Behind the sponge ring of a vacuum pad sits a plate that holds the ring, houses a filter and screws onto a hollow rod. Heights are from the face the sponge is glued to, up being positive.

- Sponge: 25 mm outside, 20 mm bore, from 0 down to -10 mm. Its thin wall needs backing, and it may be squeezed by 3 mm at most.
- Rod: flat seat of 11 mm diameter at 4.5 mm, M6 x 1 thread 7 mm deep, mouth counterbored 6.2 x 1.4 mm for an O-ring of 1 mm cord, squeezed 20 %.
- Filter: disc 13.8 x 0.6 mm, open over 12.2 mm, removable from below, held by a DIN 472 circlip 14 x 1.
- Loads: 19 N of pull at 0.6 bar of vacuum, and 5 N sideways at the sponge's lower face.
- Widest diameter: 25 mm. Mass: up to 6 g.
- Dusty indoor air; 5,000 a year.

In brass this shape would weigh 15 g. In aluminium 6061-T6 it weighs about 4.8 g, so I turn it from bar and anodise it black.

A 19.9 mm spigot fills the sponge's bore and ends at -7 mm. It backs the wall and touches the work after 3 mm of squeeze.

The filter lies in a 14 mm recess, 2.7 mm deep. With the circlip in its groove the disc keeps up to 0.2 mm of play, so the clip can always snap in. Behind the filter a 12.5 mm opening clears the whole mesh. Beyond a 0.8 mm ledge the spigot is undercut to 17.5 mm, and the boss is bored to 10.5 mm; both save mass.

The M6 stud has a 4.6 mm neck, which leaves 0.8 mm for the O-ring's cord. 19 N on the neck's 9.5 mm² gives 2 MPa, and the side load adds about 10 MPa.

The part in build123d (millimetres):

```python
"""Backing plate. z = 0 is the face that the sponge is glued to."""

from build123d import *

edge_break = 0.2
lead_in = 0.3
pad_d = 25
sponge_bore = 20
rim_h = 1.5
boss_d, boss_top_d, boss_h = 14, 12, 3
spigot_d, spigot_h = sponge_bore - 0.1, 7  # centres the sponge and limits its squeeze to 30 %
pad_stud_d = 6
pad_stud_h = 5.5
pad_stud_chamfer = 0.7
pad_neck_d, neck_h = 4.6, 1.5  # thread relief, which holds the O-ring
pad_air_d = 3
recess_d, recess_h = 14, 2.7  # leaves the filter 0.2 of play, so that the circlip always finds its groove
clip_groove_d, clip_groove_w, clip_land = 14.6, 1.1, 0.9  # groove for a DIN 472 circlip 14 x 1
plenum_d, plenum_h = 12.5, 4.3  # spreads the suction over the whole filter
hollow_d, ledge_h = 17.5, 0.8  # hollow in the spigot, behind the filter's ledge
pocket_d, pocket_h = 10.5, 3  # hollow in the boss
UP = (Align.CENTER, Align.CENTER, Align.MIN)


def rim(builder, d, z):
    """The round edge of diameter d at height z."""
    return [e for e in builder.edges().filter_by(GeomType.CIRCLE) if abs(2 * e.radius - d) < 1e-4 and abs(e.arc_center.Z - z) < 1e-4]


def add_round(d, low, high, mode=Mode.ADD):
    """A cylinder on the axis between two heights."""
    with Locations((0, 0, low)):
        Cylinder(d / 2, high - low, align=UP, mode=mode)


def cut_round(d, low, high):
    add_round(d, low, high, Mode.SUBTRACT)


seat = rim_h + boss_h
tip, floor = seat + pad_stud_h, recess_h - spigot_h
with BuildPart() as plate:
    add_round(spigot_d, -spigot_h, 0)
    add_round(pad_d, 0, rim_h)
    with Locations((0, 0, rim_h)):
        Cone(boss_d / 2, boss_top_d / 2, boss_h, align=UP)
    add_round(pad_neck_d, seat, seat + neck_h)
    add_round(pad_stud_d, seat + neck_h, tip)
    cut_round(recess_d, -spigot_h, floor)
    cut_round(clip_groove_d, clip_land - spigot_h, clip_land + clip_groove_w - spigot_h)
    cut_round(plenum_d, floor, floor + plenum_h)
    cut_round(hollow_d, floor + ledge_h, floor + plenum_h)
    cut_round(pocket_d, floor + plenum_h, floor + plenum_h + pocket_h)
    cut_round(pad_air_d, floor, tip)
    chamfer(rim(plate, pad_stud_d, tip), pad_stud_chamfer)
    chamfer(rim(plate, spigot_d, -spigot_h) + rim(plate, recess_d, -spigot_h), lead_in)
    chamfer(rim(plate, pad_d, rim_h) + rim(plate, pad_d, 0), edge_break)

result = plate.part
```
